This is the housing of a vacuum transducer: it holds a ceramic cell and a plastic connector, and screws into the suction port. 20,000 a year. Heights count from the plane on which the connector's foot stands.

- Cell: 18.0 across, 2.77 thick, brittle, its back level with the datum and its diaphragm downward. A 12.42 x 1.78 O-ring seals it and pushes it up against the foot.
- Connector: flange 21.5 across, its rounded shoulder 6.0 up, a deck 17.4 across above. The shoulder, of 1.8 radius, has ten notches 1.5 wide, in five parallel strips 3.0 apart. It must be held for good, with up to 5 kN of closing force kept off the cell.
- Port: 1/8-27 NPT; the thread enters 6.5 mm.
- 200 N sideways, 20.2 up.
- Passage at least 2.5 in bore; damp air and oil mist.
- At most 30 across.
- The lathes can't groove an end face.

The connector is held for good, so the cup ends in a 0.8 mm lip that is rolled over the flange and staked into its notches. That calls for ductile C260, turned from 23.8 hexagon bar.

A step outside the 18.2 seat carries the foot, so the closing force passes by the cell. The floor lies 0.25 below the diaphragm. The O-ring's groove is 2.4 wide and leaves 1.35 under the cell: 24% squeeze. It keeps an inner wall, because vacuum draws the ring inward. It is milled, as the lathes can't cut it.

The stud has a 3 mm bore. Where it enters the port, 33.7 mm from the side load, its thread root is about 9.0 across: 200 × 33.7 / 70 mm³ = 96 MPa, well under the 185 I allow. A 0.8 fillet joins the stud to the hexagon.

The part in build123d (millimetres):

```python
"""Body. Heights count from the hexagon's face on the stud's side, toward the cup; the connector's foot stands at 5.7."""

from build123d import *

BODY_AF, BODY_CORNER_D, BODY_HEX_H, BODY_CHAMFER = 23.8, 26.6, 5.8, 0.4  # 15/16 hexagon
CUP_D, CUP_H, LIP_R = 23.4, 12.5, 2.6
LIP_T = 0.8
STAKE_PAIRS, STAKE_PITCH, STAKE_W, STAKE_D, STAKE_DEPTH = 5, 3, 1.5, 20.6, 0.2  # keep the connector from turning
NPT_TAPER = 1 / 16
NPT_DEPTH = 0.67
NPT_L = 8
NPT_E0 = 9.233
NPT_TIP_D = NPT_E0 + NPT_DEPTH
STUD_L, STUD_BORE, STUD_CHAMFER, STUD_FILLET = 14.3, 3, 0.8, 0.8
SEAT_D, SEAT_LEAD = 18.2, 0.3  # centres the cell
STEP_Z = 5.7  # the connector stands on this step, so the crimp's force passes by the cell
ORING_BORE = 12.42
GROOVE_W, GLAND_H = 2.4, 1.35  # 24% squeeze, 77% fill
WELL_DEPTH = 0.25  # the diaphragm stands this far clear of the brass
CUP_BORE = CUP_D - 2 * LIP_T
LIP_BORE = CUP_D - 2 * LIP_R
LIP_Z = CUP_H - LIP_R
STUD_D = NPT_TIP_D + NPT_L * NPT_TAPER
BASE_T = 2.5
DIAPHRAGM_T = 0.25
FRIT_T = 0.02
BASE_Z = STEP_Z - BASE_T
DIAPHRAGM_Z = BASE_Z - FRIT_T - DIAPHRAGM_T
WELL_Z, GROOVE_Z = DIAPHRAGM_Z - WELL_DEPTH, DIAPHRAGM_Z - GLAND_H
CONNECTOR_TURN = -36


def turned(*points, mode=Mode.ADD):
    """Revolves an outline of (radius, height) points about the axis."""
    revolve(Plane.XZ * Face(Wire.make_polygon(points)), Axis.Z, mode=mode)


def rim(part, diameter, z):
    """The round edges of one diameter at one height."""
    return [e for e in part.edges().filter_by(GeomType.CIRCLE)
            if abs(2 * e.radius - diameter) < 0.01 and abs(e.arc_center.Z - z) < 0.01]


def lip(stakes_within=None):
    """The rolled lip, or only its staked strips as far out as a diameter."""
    with BuildPart() as rolled:
        with BuildSketch(Plane.XZ):
            with Locations((LIP_BORE / 2, LIP_Z)):
                Circle(LIP_R)
                Circle(LIP_R - LIP_T, mode=Mode.SUBTRACT)
                Rectangle(LIP_R, LIP_R, align=Align.MIN, mode=Mode.INTERSECT)
        revolve(axis=Axis.Z)
        if stakes_within:
            with BuildSketch():
                with GridLocations(STAKE_PITCH, 0, STAKE_PAIRS, 1):
                    Rectangle(STAKE_W, 2 * CUP_D)
                Circle(stakes_within / 2, mode=Mode.INTERSECT)
            extrude(amount=2 * CUP_H, mode=Mode.INTERSECT)
    return rolled.part


rolled = True

with BuildPart() as body:
    with BuildSketch():
        RegularPolygon(BODY_AF / 2, 6, major_radius=False, rotation=30)
    extrude(amount=BODY_HEX_H)
    turned((0, 0), (CUP_D / 2, 0), (BODY_CORNER_D / 2, BODY_CHAMFER), (BODY_CORNER_D / 2, BODY_HEX_H), (0, BODY_HEX_H),
           mode=Mode.INTERSECT)
    # Stud and cup
    turned((0, -STUD_L), (NPT_TIP_D / 2 - STUD_CHAMFER, -STUD_L),
           ((NPT_TIP_D + STUD_CHAMFER * NPT_TAPER) / 2, STUD_CHAMFER - STUD_L), (STUD_D / 2, NPT_L - STUD_L),
           (STUD_D / 2, 0), (CUP_D / 2, 0), (CUP_D / 2, LIP_Z), (0, LIP_Z))
    fillet(rim(body, STUD_D, 0), STUD_FILLET)
    # Well, seal groove, seat and step
    inner, outer = ORING_BORE / 2, ORING_BORE / 2 + GROOVE_W
    turned((0, WELL_Z), (inner, WELL_Z), (inner, GROOVE_Z), (outer, GROOVE_Z), (outer, WELL_Z), (SEAT_D / 2, WELL_Z),
           (SEAT_D / 2, STEP_Z), (CUP_BORE / 2, STEP_Z), (CUP_BORE / 2, LIP_Z), (0, LIP_Z), mode=Mode.SUBTRACT)
    chamfer(rim(body, SEAT_D, STEP_Z), SEAT_LEAD)
    Hole(STUD_BORE / 2)
    # The lip is turned straight, rolled over the connector's flange and staked into its notches, a pair at a time
    if rolled:
        add(lip())
        stakes = Rot(Z=CONNECTOR_TURN) * lip(STAKE_D)
        add(stakes, mode=Mode.SUBTRACT)
        add(Pos(Z=-STAKE_DEPTH) * stakes)

result = body.part
```
